This is the front wall of a welded box beam that carries a robot's carriage. Deck and sole are each 139.7 mm wide and 11 mm thick, and their outer faces are 120 mm apart once milled. Both are 1,932.3 mm long, and an end plate closes one end. The beam overhangs its support and, 1,047 mm out, carries 610 N and a twist of about 280 N m; the back wall shares both. After welding and stress relief, deck and sole are milled on their outer faces, and the cutter must not touch the walls. Nothing is fixed to the front. 200 a year, painted with the beam, for a moulding shop.

Stiffness sets this wall, not strength. The twist gives a shear flow of 280,000 / (2 x 146 x 109) = 8.8 N/mm, which is only 1.4 MPa in a wall of 6.35 mm. But the box's twist grows with the sum of each wall's length over its thickness, 2 x 146 / 11 + 2 x 109 / 6.35 = 61. With front and back half as thick, that sum would be 95, and the beam would twist 1.56 times as far.

The plate is laser-cut from S235, which welds readily to the other plates. It is as long as deck and sole, 1,932.3 mm, and meets the end plate squarely. Its height is 119 mm, so it ends 0.5 mm short of each milled face and the cutter passes over it.

It has no holes, because nothing is fixed here, and an unbroken wall keeps the closed section that resists twist.

The part in OpenSCAD (millimetres):

```openscad
// Beam front.

$fn = 96;

BEAM_W = 152.4;
BEAM_H = 120;
BEAM_WALL = 6.35;
BEAM_REVEAL = 0.5;
CABINET_X = -357;
END_PLATE_T = 12.7;
BEAM_END = 1588;
BEAM_START = CABINET_X + END_PLATE_T;

module block(x, y, z) {
    translate([x[0], y[0], z[0]])
        cube([x[1] - x[0], y[1] - y[0], z[1] - z[0]]);
}

module beam_side(y) {
    block([BEAM_START, BEAM_END], [y, y + BEAM_WALL], [BEAM_REVEAL, BEAM_H - BEAM_REVEAL]);
}

beam_side(-BEAM_W / 2);
```
